- Holds a safety laser scanner, hanging low at each end of a hospital robot. The scanner's aim must return after the bracket has been taken off.
- Measured from the robot's middle (x outward, y across) and the floor (z).
- Frame: flat steel end plate at x 256, with M4 threads at y ±80 and 4 mm dowels at y ±91, all at z 130. Between y ±66 it may be open, for the battery.
- Scanner: 0.5 kg, 68 mm square, top face at z 110, centred at x 294. Four M4 threads in its top, 30 mm apart along x and 50 mm along y.
- At one end a small key panel also stands on the bracket, on two M5 screws at x 298, y ±49.
- The sliding cover's inside comes as close as x 337 in the middle and x 329 at y ±80.
- Two per robot, 80 a year.

The scanner needs a stiff little shelf that always goes back to the same place. I fold one from 3 mm aluminium sheet: a shelf 156 mm wide at 110 mm height, reaching to x 320, and a lip turned up against the end plate.

The middle of that plate may be open, so the lip grows two ears, 198 mm across in all. Screws and dowels then sit in solid steel. The dowel holes are 4.2 mm, close enough to give the aim back within a tenth of a degree, while the screws have 4.5 mm holes and only clamp.

Half a kilogram, 38 mm out, tilts the shelf by a few hundredths of a degree at most, so no ribs are needed. The M5 screws for the key panel go into clinch nuts. Every bracket gets those two holes, so one part serves both ends. It is powder coated black, with the holes for dowels and clinch nuts plugged: a coat of 0.06 to 0.1 mm all round would take most or all of the dowels' 0.2 mm of play.

The model, in FreeCAD:

```python
"""Nose bracket, drawn at the robot's front end, where outward is -x."""

import math
import FreeCAD as App
import Part
from FreeCAD import Vector

PLATE = 4
SLOT_PLAY = 0.2
BAY_X = 252
BRACKET_T, BRACKET_Z, BRACKET_X, BRACKET_Y, BRACKET_LIP, BRACKET_EAR, BRACKET_SCREW = 3, 110, 320, 78, 30, (99, 20), (80, 130)
BRACKET_DOWEL_Y = 91
END_X = BAY_X + PLATE
LOW_SCANNER_X = 294
LOW_SCANNER_PITCH = (30, 50)
KEY_PANEL_SCREW = (298, 49)
CLEAR = {3: 3.4, 4: 4.5, 5: 5.5, 6: 6.6, 8: 9}
CLINCH_HOLE = 6.4
SIDES = (1, -1)


def grid(along, across, at=(0, 0)):
    """The corners of a rectangle; two points if one side is 0."""
    return list(dict.fromkeys((at[0] + i * along / 2, at[1] + j * across / 2) for i in SIDES for j in SIDES))


def bent(outer_x, bottom_z, end_x, top_z, t, radius, y):
    """Section of an L-shaped sheet in the upright plane at y, with that inside radius at the bend."""
    cx, cz = outer_x - t - radius, bottom_z + t + radius

    def bend(r):
        d = r * math.sqrt(0.5)
        return Part.Arc(Vector(cx + r, y, cz), Vector(cx + d, y, cz - d), Vector(cx, y, cz - r)).toShape()

    outside = Part.makePolygon([
        Vector(cx, y, bottom_z),
        Vector(end_x, y, bottom_z),
        Vector(end_x, y, bottom_z + t),
        Vector(cx, y, bottom_z + t),
    ])
    lip = Part.makePolygon([
        Vector(outer_x - t, y, cz),
        Vector(outer_x - t, y, top_z),
        Vector(outer_x, y, top_z),
        Vector(outer_x, y, cz),
    ])
    return Part.Face(Part.Wire(outside.Edges + [bend(radius)] + lip.Edges + [bend(radius + t)]))


KEY_PANEL_SCREWS = grid(0, 2 * KEY_PANEL_SCREW[1], (-KEY_PANEL_SCREW[0], 0))
BRACKET_SCREWS, BRACKET_DOWELS = [grid(2 * y, 0, (0, BRACKET_SCREW[1])) for y in (BRACKET_SCREW[0], BRACKET_DOWEL_Y)]
LOW_SCANNER_SCREWS = grid(*LOW_SCANNER_PITCH, (-LOW_SCANNER_X, 0))

t = BRACKET_T
section = bent(-END_X, BRACKET_Z, -BRACKET_X, BRACKET_Z + BRACKET_LIP, t, t, -BRACKET_Y)
bracket = section.extrude(Vector(0, 2 * BRACKET_Y, 0))
corners = [e for e in bracket.Edges
           if abs(e.CenterOfMass.x + BRACKET_X) < 1e-3 and abs(e.Length - t) < 1e-3]
bracket = bracket.makeFillet(4, corners)

# ears that reach past the battery's way
ears = Part.makeBox(t, 2 * BRACKET_EAR[0], BRACKET_EAR[1],
                    Vector(-END_X - t, -BRACKET_EAR[0], BRACKET_SCREW[1] - BRACKET_EAR[1] / 2))
ears = ears.makeFillet(3, [e for e in ears.Edges if abs(e.CenterOfMass.x + END_X + t / 2) < 1e-3
                           and abs(e.Length - t) < 1e-3])
bracket = bracket.fuse(ears).removeSplitter()

holes = []
for points, d in ((BRACKET_SCREWS, CLEAR[4]), (BRACKET_DOWELS, 4 + SLOT_PLAY)):
    holes += [Part.makeCylinder(d / 2, t, Vector(-END_X - t, y, z), Vector(1, 0, 0)) for y, z in points]
for points, d in ((LOW_SCANNER_SCREWS, CLEAR[4]), (KEY_PANEL_SCREWS, CLINCH_HOLE)):
    holes += [Part.makeCylinder(d / 2, t, Vector(x, y, BRACKET_Z)) for x, y in points]

result = bracket.cut(holes).removeSplitter()
Part.show(result)
```
